Needed: the outermost plate of a jaw that swings up under a log and grips it. Each jaw has two, one on the motor's side and one on the bearing's, and one design should serve both.

- Datum is the log's axis, y to the rear, z up. The log is 54.6 mm in diameter.
- The jaw turns about a pivot at (45, -32).
- On one side the plate bolts to a 20 mm drive disc with four M3 threads on a 14 mm circle. The disc's centre screw has a 5.6 mm head, which must stay reachable.
- On the other side it runs on a ball bearing 8 mm in diameter with a 9.5 mm flange, put in from outside.
- Two M3 ties at (20, -31) and (-22, -30) join it to the jaw's other plates.
- The drive stalls at 2.0 N m. The jaw must grip rough bark.

Four a year, for indoor use.

One hole pattern does both jobs. The centre hole is reamed to 8.03 mm, which seats the 8 mm bearing and also leaves room round the 5.6 mm screw head. Four 3.2 mm holes surround it on the disc's 14 mm circle. They start 5.4 mm from the centre, outside the bearing's flange at 4.75 mm. A 0.3 mm chamfer leads the bearing in.

The plate is milled from 2.5 mm ABS sheet, since a laser melts the edge and drives poisonous fumes out of ABS. A 2 mm cutter rounds the roots of the teeth to 1 mm radius, which leaves them about 0.3 mm shallower than drawn. Even with only two opposite screws fitted, 2.0 N m puts 2,000 / 14 = 143 N on each, or 143 / (3 x 2.5) = 19 MPa on the hole's edge. ABS bears that at a short stall.

The gripping edge is a saw from -110° to -50° below the log. Its tips lie at 27.35 mm radius, on the bark when the jaw is shut, with teeth 1.5 mm high. Both ties have 3.2 mm holes.

The model, in OpenSCAD:

```openscad
// Jaw outer finger. Takes the horn on one side of the claw and the idler bearing on the other.
//
// From the log's axis, X runs to the rear (the brief's y) and Y up (its z). Z runs along the log, toward the bearing's side.

$fn = 96;
EPS = 0.01;

M3_CLOSE = 3.2;
LEAD_IN = 0.3;
HORN_CIRCLE = 14;
BEARING_D = 8;
SEAT_D = BEARING_D + 0.03;
GRIP = [45, -32];
FINGER_T = 2.5;
TOOTH_H = 1.5;
TOOTH_STEP = 10;
BITE_R = 27.35;
JAW_TEETH = [-110, -50];
JAW_TIES = [[20, -31], [-22, -30]];
JAW_TIP = [[-23, -22], [-37, -6], [-46, -3], [-51, -8]];
JAW_BACK = [[-32, -39], [14, -46]];
JAW_ROOT = [58, -21, -49];  // rear, top, bottom

function polar(r, angle) = r * [cos(angle), sin(angle)];

HORN_HOLES = [for (a = [0, 90, 180, 270]) polar(HORN_CIRCLE / 2, a)];

// The horn's four screw holes round a centre hole.
module horn_pattern(centre) {
    circle(d = centre);
    for (p = HORN_HOLES)
        translate(p) circle(d = M3_CLOSE);
}

// A saw edge round the log, from one angle to the other, with its tips on that radius.
function teeth(first, last, tips) =
    let (count = round(abs(last - first) / TOOTH_STEP),
         step = (last - first) / count)
    [for (k = [0:count]) each [
        polar(tips, first + step * (k - 0.1)),
        polar(tips, first + step * (k + 0.1)),
        if (k < count) polar(tips + TOOTH_H, first + step * (k + 0.5))
    ]];

// The arc that rounds an outer corner p between its neighbours a and b, counterclockwise.
function fillet(a, p, b, r, steps = 24) =
    let (u = (a - p) / norm(a - p),
         v = (b - p) / norm(b - p),
         half = acos(u * v) / 2,
         centre = p + (u + v) / norm(u + v) * r / sin(half),
         start = atan2(-u[1], -u[0]) - 90,
         sweep = 180 - 2 * half)
    [for (k = [0:steps]) centre + polar(r, start + sweep * k / steps)];

// The swinging lower jaw, closed at its rear by the points of root.
module jaw_outline(root) {
    smooth = len(JAW_TIP) + len(JAW_BACK);
    body = concat(JAW_TIP, JAW_BACK, root);
    bite = teeth(JAW_TEETH[1], JAW_TEETH[0], BITE_R);
    corners = concat(body, bite);

    difference() {
        polygon(concat(
            [JAW_TIP[0]],
            [for (i = [1:len(body) - 1])
                each fillet(corners[i - 1], corners[i], corners[i + 1], i < smooth ? 4 : 1.5)],
            bite
        ));
        for (p = JAW_TIES)
            translate(p) circle(d = M3_CLOSE);
    }
}

module finger() {
    rear = JAW_ROOT[0];
    top = JAW_ROOT[1];
    bottom = JAW_ROOT[2];

    difference() {
        linear_extrude(FINGER_T)
            difference() {
                jaw_outline([[rear, bottom], [rear, top]]);
                translate(GRIP) horn_pattern(SEAT_D);
            }
        // Lead-in of the bearing seat
        translate([GRIP[0], GRIP[1], FINGER_T - LEAD_IN - EPS])
            cylinder(h = LEAD_IN + 2 * EPS, r1 = SEAT_D / 2 - EPS, r2 = SEAT_D / 2 + LEAD_IN + EPS);
    }
}

finger();
```
